A welding table stands on six bolted legs, and this part takes the load of a middle leg into the table's steel box. The worst case is 8.4 kN upward.

Use the leg's axis and the seat's underside as datum. The side wall's inner face is 105 mm outward, and its lower edge is level with the underside. Two ribs, 10 mm thick, stand on the seat with their middle planes 125 mm to the left and right of the axis. From below comes the leg's head plate, 150 x 150 x 10 mm, with four M12 x 30 screws on a 114 mm square and 2.5 mm washers under their heads.

Bolts in the side wall reach down to 32 mm above the underside, so stay below 30 mm. All six legs must stand parallel although the box is welded. It stands in a dusty workshop. 400 a year.

The screws pass 12.5 mm of washer and head plate, which leaves 17.5 mm of thread. An 18 mm plate uses all of it and needs no nuts inside the box.

The plate measures 280 x 225 mm. It spans both ribs and runs 10 mm past their outer faces, a ledge for the fillet weld. Its outer edge meets the side wall. Even if the ribs took everything and the leg pushed at one point midway, bending would be 8400 x 250 / 4 over 225 x 18² / 6, or 43 N/mm², far below the yield of S355.

It is laser cut with stock on the underside and welded in. Facing and tapping wait until the box is finished: all the seats then lie in one plane and the legs stand parallel, and no thread is distorted by welding.

CAD program (build123d, mm):

```python
"""Middle seat."""

from build123d import *

PLATE = 15
LENGTH = 3000
SEAT = 18
SEAT_LAP = 15
CROSS_RIBS = (-1275, -675, -125, 125, 675, 1275)
LEG_INSET = 120
LEG_X = LENGTH / 2 - LEG_INSET
SEAT_IN, SEAT_OUT = CROSS_RIBS[-1] - SEAT_LAP - LEG_X, LEG_INSET - PLATE
SCREW_SQUARE = 114
LEG_SCREW = 12
left = CROSS_RIBS[2] - SEAT_LAP
right = CROSS_RIBS[3] + SEAT_LAP

with BuildPart() as p:
    with Locations((left, SEAT_IN)):
        Box(right - left, SEAT_OUT - SEAT_IN, SEAT, align=Align.MIN)
    with GridLocations(SCREW_SQUARE, SCREW_SQUARE, 2, 2):
        Hole(LEG_SCREW / 2)

result = p.part
```
